- The ground contact of a drone's leg, held between two side plates.
- Datum: the M3 screw that crosses both plates and the foot. It pulls with about 500 N.
- The plates are 20.2 mm apart here and lean together by 0.9° each. Their ends reach 6 mm below the screw.
- A spacer of 6 mm diameter crosses between the plates 19 mm from the screw.
- One foot may take the drone's whole weight, 60 N, on stones, tarmac or grass.
- Needed: 900 a year, as light as practical.

A round foot meets the ground alike however the drone lands. At 24 mm in diameter it stands 6 mm below the plates and clears the spacer by 4 mm.

Acetal is tough and slides over rough ground instead of catching. At 900 a year a small mould pays, and moulding allows a thin hollow form that would be slow to machine. The part is a waisted spool with walls of 1.7 to 2 mm, hollow from both ends to a central web of 1.6 mm. The mould halves form the waist, and two slides form the hollows and the screw hole, all drafted.

The central boss is 20 mm long and takes the screw's pull. The rims stop 0.4 mm short of its ends. The leaning plates come in by only 0.1 mm at their ends, so they bear on the boss and never pinch the thin wall.

CAD program (build123d, mm):

```python
"""Foot. A waisted, thin-walled spool, hollow from both ends down to a web."""

from build123d import *

M3_CLEAR = 3.2
CORE_TAPER = 0.14  # of moulded screw holes, on the radius
FOOT_D = 24
FOOT_W = 20
FOOT_WAIST, FOOT_WALL, FOOT_BOSS, FOOT_RELIEF = 20.5, 1.6, 6.4, 0.4  # the plates bear on the boss and clear the rims
ON_FLOOR = (Align.CENTER, Align.CENTER, Align.MIN)


def rod(d, z0, z1, at=((0, 0),), mode=Mode.ADD):
    """Upright cylinders in the open part."""
    with Locations(*[(x, y, min(z0, z1)) for x, y in at]):
        Cylinder(d / 2, abs(z1 - z0), align=ON_FLOOR, mode=mode)


def foot_hollow():
    """The half section of the drafted hollow in one end of a foot, between boss and flared rim."""
    rim, waist, boss, end = FOOT_D / 2 - FOOT_WALL, FOOT_WAIST / 2 - FOOT_WALL, FOOT_BOSS / 2, FOOT_W / 2
    with BuildSketch(Plane.XZ, mode=Mode.PRIVATE) as section:
        with BuildLine():
            Polyline((rim, end), (boss, end), (boss + 0.2, FOOT_WALL / 2), (waist - 0.1, FOOT_WALL / 2))
            SagittaArc((waist - 0.1, FOOT_WALL / 2), (rim, end), 0.35)
        make_face()
    return section.sketch


r, rim, hollow = FOOT_D / 2, FOOT_W / 2 - FOOT_RELIEF, foot_hollow()
hollows = [hollow, Rot(180, 0, 0) * hollow]
with BuildPart() as part:
    with BuildSketch(Plane.XZ):
        with BuildLine():
            Polyline((r, rim - 1), (r, rim), (0, rim), (0, -rim), (r, -rim), (r, 1 - rim))
            ThreePointArc((r, 1 - rim), (FOOT_WAIST / 2, 0), (r, rim - 1))
        make_face()
    revolve(axis=Axis.Z)
    rod(FOOT_BOSS + 1, -FOOT_W / 2, FOOT_W / 2)
    for section in hollows:
        revolve(section, Axis.Z, mode=Mode.SUBTRACT)
    with Locations(Rot(0, 0, 0), Rot(180, 0, 0)):
        Cone(M3_CLEAR / 2, M3_CLEAR / 2 + CORE_TAPER, FOOT_W / 2, align=ON_FLOOR, mode=Mode.SUBTRACT)

result = part.part
```
